Design the crossbeam under the lower jaw of a 1270 mm sheet folder. Heights are below the working surface, depths behind the bend line, widths from the middle.

- Uprights: tops 155 mm down, 640 to 710 mm out. Side plates start 700 mm out.
- Jaw block: 15 mm thick. Its lip locates on your front face, 28 mm behind. Nine M10 screws at 150 mm pitch, 43 mm behind.
- Leaf: hangs against the same face. Its cranks' heads, 646 to 694 mm out, sweep 42 mm round the bend line.
- Spring seats: 37 mm across, on the uprights, 675 mm out and 78 mm behind.
- Back gauge, from the rear: M8 at 248 mm each side, 39 and 69 mm down; M16 in the middle, 87 mm down; M8 126 mm to the operator's left, 112 mm down.

Clamping presses down with 29 kN, spread over 1270 mm. Unheated shops; 500 a year.

The bed should bow little under 29 kN, so I stand a plate on edge and use all the height there is: 155 − 15 = 140 mm.

Its seats on the uprights are centred 670 mm out. The bending moment is 14.5 kN × (670 − 317.5) mm = 5.1 kN m, and 5,100,000 / (30 × 140² / 6) = 52 N/mm² (about 62 at the middle screw). At 100 mm deep it would bow 2.7 times as far.

The plate is 30 mm thick and ends 58 mm behind the bend line, 1.5 mm short of the spring seats. The shoulders at its ends lie 39 mm below the bend line, nearly 5 mm clear of the cranks' heads.

I flame-cut it from S235, square it, and weld it to uprights and side plates. Behind the plate I leave out the bead at the spring seats, where 1.5 mm has no room for one. Welding warps it, so the front and the block seat start with 2 mm of stock. Block seat, front and threads are machined afterwards. The gauge threads stay blind.

CAD program (OpenSCAD, mm):

```openscad
// Bed. Its milled front, on z = 0, locates the clamping block and stops the leaf; the shoulders clear the cranks' heads.
// y runs up from its foot, 155 mm below the working surface; z runs toward the operator from 28 mm behind the bend line.

$fn = 96;
eps = 0.01;

SIDES = [-1, 1];  // left, right
WORK_LENGTH = 1270;
SEAT_DEEP = 2;
SEAT_MARGIN = 5;
SEAT_L = WORK_LENGTH + 2 * SEAT_MARGIN;
PITCH = [[6, 1], [8, 1.25], [10, 1.5], [12, 1.75], [16, 2], [20, 2.5]];
SCREW_D = 10;
ROW_PITCH = 150;  // screws of the clamping block
ROW_COUNT = 9;
ROW = [for (k = [0 : ROW_COUNT - 1]) (k - (ROW_COUNT - 1) / 2) * ROW_PITCH];
CHEEK_X = 700;
BED_T = 30;
BED_H = 140;
BED_SHOULDER = 116;
BED_TOP_L = 1260;
BED_THREAD = 18;
GAUGE_HOLES = [  // by thread, for a back gauge
    [8, [for (s = SIDES, up = [86, 116]) [s * 248, up], [-126, 43]]],
    [16, [[0, 68]]]
];
GAUGE_THREAD = 16;

// A blind thread down from z = 0, drilled three pitches deeper.
module tapped_hole(d, depth) {
    pitch = lookup(d, PITCH);
    drill_d = round((d - pitch) * 10) / 10;
    translate([0, 0, -depth])
        cylinder(d = d, h = depth + eps);
    translate([0, 0, -depth - 3 * pitch])
        cylinder(d = drill_d, h = depth + 3 * pitch + eps);
}

module bed() {
    difference() {
        translate([0, 0, -BED_T])
            linear_extrude(height = BED_T + SEAT_DEEP) {
                translate([-CHEEK_X, 0])
                    square([2 * CHEEK_X, BED_SHOULDER]);
                translate([-BED_TOP_L / 2, 0])
                    square([BED_TOP_L, BED_H]);
            }

        translate([-SEAT_L / 2, -eps, 0])
            cube([SEAT_L, BED_H + 2 * eps, SEAT_DEEP + eps]);

        for (x = ROW)
            translate([x, BED_H, -BED_T / 2])
                rotate([-90, 0, 0])
                    tapped_hole(SCREW_D, BED_THREAD);

        for (gauge = GAUGE_HOLES, at = gauge[1])
            translate([at[0], at[1], -BED_T])
                rotate([180, 0, 0])
                    tapped_hole(gauge[0], GAUGE_THREAD);
    }
}

bed();
```
